- Task: turn the rotation of a small gearbox shaft into the swing of a toy's leg, at 90 rpm.
- Datum: shaft axis, z outward from the gearbox's middle.
- Shaft: steel hexagon, 3.0 mm across flats, ending at z = 17.3. One corner is cut to a flat 1.25 mm from the axis. Two grooves, 0.7 mm wide and 2.8 mm in diameter, end at z = 14.6 and 16.2.
- The shaft has no bearing of its own. The ABS housing offers a hole of 6.12 mm from z = 15 to 18.
- Leg: 3.2 mm thick, from z = 20 to 23.2, with a slot 4.6 mm wide. It is driven 2 mm off the axis, on the side opposite the flat.
- Room inside the housing: from z = 11.7, radius 7.
- Load: 65 mN m; up to 52 N between crank and leg when a child holds the boot.
- 200,000 a year.

The shaft needs a bearing where the crank sits, so the crank's hub becomes the journal. It is moulded in acetal, which runs on ABS with a little grease. The hub grows to 6.0 mm and turns in the 6.12 mm hole.

The bore is a hexagon 0.08 mm smaller than the shaft. It is pressed on until the shaft meets its floor, and the plastic creeps into the two grooves. A flat in the bore matches the cut corner, so the pin can only stand opposite to it.

A disc 11.2 mm across and 1.6 mm thick fills the space between housing and leg, with 0.2 mm free on each side. The pin is about 4.4 mm thick and ends at z = 23.4, just past the leg. It is cored by a hole of about 1.8 mm to avoid a sink mark. At 52 N, 1.8 mm from the disc, it sees 94/8.3 = 11 MPa.

The model, in FreeCAD:

```python
"""Crank. Its hub is the journal; its pin stands on +x, opposite the flat of its bore. The shaft stops on the bore's floor."""

import math
import FreeCAD as App
import Part
from FreeCAD import Vector

CORE_DRAFT = 0.6
PILOT = 1.7
CRANK_R = 5.6
CASE_HALF = 18
SHAFT_AF, SHAFT_HALF, CRANK_HUB, HUB_END = 3.0, 17.3, 6.0, 12
KEY_FLAT, KEY_END = 1.25, 6  # opposite corners are taken off the shaft's two ends, so that the cranks go on only half a turn apart; the flats begin at KEY_END from the middle
SHAFT_PRESS = 0.08
THROW = 2
PIVOT = 4.4
LINK_X, LINK_THICK, LINK_PLAY = 20, 3.2, 0.2
PIVOT_END = LINK_X + LINK_THICK + LINK_PLAY


def sin(degrees):
    return math.sin(math.radians(degrees))


def cos(degrees):
    return math.cos(math.radians(degrees))


def rect(u0, u1, v0, v1):
    return [(u0, v0), (u1, v0), (u1, v1), (u0, v1)]


def hexagon(af):
    return [(af / 2 / cos(30) * cos(a), af / 2 / cos(30) * sin(a)) for a in range(0, 360, 60)]


def prism(points, start, end):
    """An outline (x, y) drawn at start and extruded to end."""
    corners = [Vector(x, y, start) for x, y in points]
    return Part.Face(Part.makePolygon(corners + corners[:1])).extrude(Vector(0, 0, end - start))


def rod(at, d, start, end, draft):
    """A round body of diameter d at start, narrowing by draft toward end."""
    long = abs(end - start)
    return Part.makeCone(d / 2, d / 2 - long * math.tan(math.radians(draft)), long, Vector(at[0], at[1], start), Vector(0, 0, math.copysign(1, end - start)))


def spun(points):
    """An outline (r, z) revolved about Z."""
    corners = [Vector(r, 0, z) for r, z in points]
    return Part.Face(Part.makePolygon(corners + corners[:1])).revolve(Vector(0, 0, 0), Vector(0, 0, 1), 360)


def pilot(at, start, end):
    return rod(at, PILOT + 0.08, start, end, CORE_DRAFT)


def keyed_bore(play, start):
    """For the crankshaft, up to its end; the flat on -x begins at start."""
    bore = prism(hexagon(SHAFT_AF + play), 0, SHAFT_HALF)
    return bore.cut(prism(rect(-SHAFT_AF, -KEY_FLAT - play / 2, -2, 2), start, SHAFT_HALF))


crank = spun(((0, HUB_END), (CRANK_HUB / 2 - 0.3, HUB_END), (CRANK_HUB / 2 - 0.06, HUB_END + 0.3), (CRANK_HUB / 2, CASE_HALF + 0.2), (CRANK_R, CASE_HALF + 0.2), (CRANK_R, LINK_X - LINK_PLAY), (0, LINK_X - LINK_PLAY)))
crank = crank.fuse(rod((THROW, 0), PIVOT + 0.05, LINK_X - 1, PIVOT_END, CORE_DRAFT)).removeSplitter()
crank = crank.makeChamfer(0.3, [e for e in crank.Edges if e.BoundBox.ZMin > PIVOT_END - 0.01])
crank = crank.cut(keyed_bore(-SHAFT_PRESS, KEY_END))
crank = crank.cut(pilot((THROW, 0), PIVOT_END + 0.1, CASE_HALF + LINK_PLAY))

result = crank.removeSplitter()
Part.show(result)
```
